Four parallel round rods form the mass filter of a spectrometer. Ions fly between them, and the shape of the electric field decides which mass passes. Design the rod.

Positions are measured along the ion axis from the middle of the filter.

- The rods touch a circle of 5.25 mm radius round the ion axis. Rod radius over this radius must be 1.12 to 1.15.
- Two ceramic mounts, each 12 mm long, stand at −67 and +67 mm. Their ground seats are 12 mm in diameter, centred 11.25 mm from the axis.
- An M3 × 10 screw comes in radially from outside at each mount, through 5.75 mm of ceramic.
- Other electrodes and screw heads stand at −102 and +102 mm.
- Each rod carries 2.75 kV peak at 830 kHz, in high vacuum.
- The side that faces the ions must be unbroken.
- 600 are needed a year.

The ions see only the rod's inward surface, so roundness and straightness matter most. Stainless 316 bar is sawn, drilled and then ground to 12 mm. That gives a ratio of 6 / 5.25 = 1.14 and fits the mounts' seats.

At 200 mm long, the rod ends 2 mm short of the metal at either end. With 2.75 kV across that gap the field is about 1.4 kV/mm, which a clean vacuum gap holds.

Two M3 holes, 134 mm apart, take the mounts' screws. They lie on the outward side and stop 7 mm deep, so 5 mm of solid metal remains behind the working face. The screws reach 10 − 5.75 = 4.25 mm into them and pull the rod against its seats.

Solid bar is stiff enough. The rod weighs 0.18 kg, and over the 134 mm span 5wL⁴ / 384EI gives a sag of about 0.0002 mm.

CAD program (build123d, mm):

```python
"""Quadrupole rod."""

from build123d import *

X = Vector(1, 0, 0)
CUT = Mode.SUBTRACT


def grid(xs, ys, zs):
    return [(x, y, z) for x in xs for y in ys for z in zs]


ROD_D = 12
ROD_LONG = 200
MOUNT_SPAN = 134


def outline(corners):
    """A sketch from corners (x, y) or (x, y, radius)."""
    with BuildSketch(mode=Mode.PRIVATE) as sketch:
        Polygon(*[corner[:2] for corner in corners], align=None)
        for x, y, radius in (corner for corner in corners if any(corner[2:])):
            fillet(sketch.vertices().sort_by_distance((x, y))[0], radius)
    return sketch.sketch


def spin(profile, mode=Mode.ADD):
    """Revolves corners (r, z) about z."""
    revolve(Plane.XZ * outline(profile), Axis.Z, mode=mode)


def boss(points, way, diameter, length, mode=Mode.ADD):
    with Locations(*[Plane(point, z_dir=way) for point in points]):
        Cylinder(diameter / 2, length, align=(Align.CENTER, Align.CENTER, Align.MIN), mode=mode)


def drill(points, way, diameter, depth):
    boss(points, way, diameter, depth, CUT)


def stepped(*steps):
    """The profile of a solid round piece from (diameter, from, to) steps."""
    return [(0, steps[0][1]), *[(d / 2, z) for d, *ends in steps for z in ends], (0, steps[-1][2])]


length = ROD_LONG
holes = (-MOUNT_SPAN / 2, MOUNT_SPAN / 2)

with BuildPart() as part:
    spin(stepped((ROD_D, -length / 2, length / 2)))
    drill(grid([ROD_D / 2], [0], holes), -X, 3, 7)

result = part.part
```
